In a combat robot, each of two batteries needs a part along its inboard side to keep it from sliding towards the electronics. That makes two a year.

Take the battery's inboard face, at the middle of its length, as datum.

- The battery is 232 mm long, 144 mm high and weighs 9.5 kg. A 5 g hit pushes it inboard with 466 N.
- The floor is 6 mm polycarbonate. It has 5.5 mm holes 14 mm from the battery, 80 mm each side of the middle.
- A hold-down strap, 40 mm wide, crosses the battery. Its inboard upright starts 3.5 mm from the battery. Its foot reaches 24.5 mm and must stand on this part, 3 mm above the floor. The foot's M5 screws come up through the floor 16.5 mm from the battery, 11 mm each side of the middle.
- At one end, from 91 mm off the middle onwards, an electrical unit begins 25 mm from the battery.

A length of angle suits both jobs: one leg stops the battery, the other lies on the floor and takes the strap's foot. I saw it from standard 25 × 25 × 3 mm aluminium, which needs no bending or welding.

The 3 mm wall sets the strap's foot at its height, and leaves 0.5 mm between the upright leg and the strap. The flat leg supports the foot's full 24.5 mm and reaches 25 mm from the battery, which is where the electrical unit begins. Side by side, the two would have no gap at all for the angle's tolerance or the screws' play, and a 200 mm cleat would run 9 mm alongside the unit. So I saw it to 178 mm: it ends 89 mm off the middle, 2 mm short of the unit.

At 178 mm it still backs most of the battery's length. The battery's weight sits about 72 mm up, so in a hit it leans on the upright leg's top edge. If all 466 N acts there, bending at the leg's root is 466 × 25 = 11.7 N m, or 44 MPa. 6061-T6 yields at about 240 MPa.

There are four 5.5 mm holes. Two, 160 mm apart, hold the cleat to the floor. The other two pass the strap's screws, so the strap clamps the cleat as well.

CAD program (CadQuery, mm):

```python
"""Battery cleat."""

import cadquery as cq

CLEAR = {3: 3.4, 4: 4.5, 5: 5.5, 6: 6.6, 8: 9, 14: 14.2}
BATTERY_W = 97
CLEAT, CLEAT_WALL, CLEAT_L, CLEAT_SCREWS, CLEAT_HOLE = 25, 3, 178, 160, 14  # its length stops 2 short of the electrical unit
HOLD_T = 2
HOLD_GAP = 0.5
HOLD_HOLE = 11
HOLD_SCREWS = 22
HOLD_OUT, HOLD_IN = BATTERY_W / 2 + HOLD_GAP, BATTERY_W / 2 + CLEAT_WALL + HOLD_GAP
HOLD_HOLES = [(i * HOLD_SCREWS / 2, y) for y in (HOLD_OUT + HOLD_T + HOLD_HOLE, -HOLD_IN - HOLD_T - HOLD_HOLE) for i in (-1, 1)]  # y outboard from the battery's middle
CLEAT_HOLES = [(i * CLEAT_SCREWS / 2, CLEAT_HOLE) for i in (-1, 1)] + [(x, -y - BATTERY_W / 2) for x, y in HOLD_HOLES[2:]]

cleat = (
    cq.Workplane("YZ")
    .polyline([
        (0, 0),
        (CLEAT, 0),
        (CLEAT, CLEAT_WALL),
        (CLEAT_WALL, CLEAT_WALL),
        (CLEAT_WALL, CLEAT),
        (0, CLEAT),
    ])
    .close()
    .extrude(CLEAT_L / 2, both=True)
)
holes = cq.Workplane("XY").pushPoints(CLEAT_HOLES).circle(CLEAR[5] / 2).extrude(CLEAT_WALL, both=True)

result = cleat.cut(holes)
```
